A racing quadcopter holds each motor out on an arm, which is also the part that breaks in a crash. The datum is the motor's axis, with x pointing outward.

- The motor is 28 mm across and sits on the top face. Its M3 screws come from below, on diagonals at 45° to x: one pair 16 mm apart, the other 19 mm. Either pair may lie on either diagonal.
- A screw head, 3.8 mm across, turns under the motor's centre and reaches 1.8 mm below its face.
- The root lies on a flat plate. M3 screws come up through it at x = −70.83 and −80.83. The first goes on into a 5 mm standoff above. Nothing may stand above the second, where the motor's leads cross.
- Thrust is 11 N upward, and the motor may lift 0.5 mm at most.
- Left and right corners are mirror images; we want one spare for all.
- 4,000 a year.

Stiffness sets the section. At 9 x 4 mm in 7075-T6, 11 N at 70.8 mm lifts the motor 0.38 mm; 3 mm plate would give 0.9 mm. Stress at the outer root hole is 779 N mm / 15.5 mm³ = 50 MPa, a tenth of yield.

The inner root screw has no room for a nut, so its thread is tapped in the arm itself, through the full 4 mm. Aluminium holds that thread without an insert.

Every hole goes straight through and has no countersink, so the arm can be turned over for the mirrored corners. The four motor slots run from 8 to 9.5 mm radius and take both screw spacings on either diagonal. A 7 mm hole clears the turning screw head by 1.6 mm all round.

The tip is a fork of two rounded bumpers. They reach 3 to 4 mm past the motor's rim on both outer diagonals and take knocks from there. Straight outward the rim has no cover. The profile is milled from flat plate.

The part in CadQuery (millimetres):

```python
"""Arm. Origin on the motor's axis, +x outward. Two of the four are turned over."""

import math
import cadquery as cq

WHEELBASE = 210
MOTOR_XY = WHEELBASE / 2 / math.sqrt(2)
THICK = 4
POST_X = 19.75
POST_Y = 29
M3_HOLE = 3.2
ARM_REACH = math.hypot(MOTOR_XY - POST_X, MOTOR_XY - POST_Y)  # standoff to motor
ROOT_PITCH = 10  # standoff screw to the arm's inner screw
WAIST = 9
MOTOR_PCD = (16, 19)  # the standard 16 x 19 M3 motor pattern
MOTOR_RELIEF = 7  # clears the shaft's end screw
ARM_OUTLINE = [(-85, -WAIST / 2, 4.4), (-25, -WAIST / 2, 35), (-7.5, -12.3, 7), (1, -10.3, 8), (13.9, -15.3, 4.4), (13.9, -6.8, 4.4),
               (9, 0, 6), (13.9, 6.8, 4.4), (13.9, 16.2, 4.4), (-22, WAIST / 2, 30), (-85, WAIST / 2, 4.4)]


def outline(corners):
    """A closed sketch through (x, y, corner radius)."""
    points = [c[:2] for c in corners]
    sketch = cq.Sketch().polygon(points + points[:1])
    for x, y, r in corners:
        if r:
            sketch = sketch.vertices(cq.selectors.NearestToPointSelector((x, y, 0))).fillet(r).reset()
    return sketch


arm = (
    cq.Workplane("XY")
    .placeSketch(outline(ARM_OUTLINE))
    .extrude(THICK)
)
arm = (
    arm.polarArray(sum(MOTOR_PCD) / 4, 45, 360, 4)
    .slot2D((MOTOR_PCD[1] - MOTOR_PCD[0]) / 2 + M3_HOLE, M3_HOLE)
    .cutThruAll()
)
arm = arm.pushPoints([(0, 0)]).circle(MOTOR_RELIEF / 2).cutThruAll()
arm = arm.pushPoints([(-ARM_REACH, 0)]).circle(M3_HOLE / 2).cutThruAll()
arm = arm.pushPoints([(-ARM_REACH - ROOT_PITCH, 0)]).circle(1.5).cutThruAll()  # tapped M3

result = arm
```
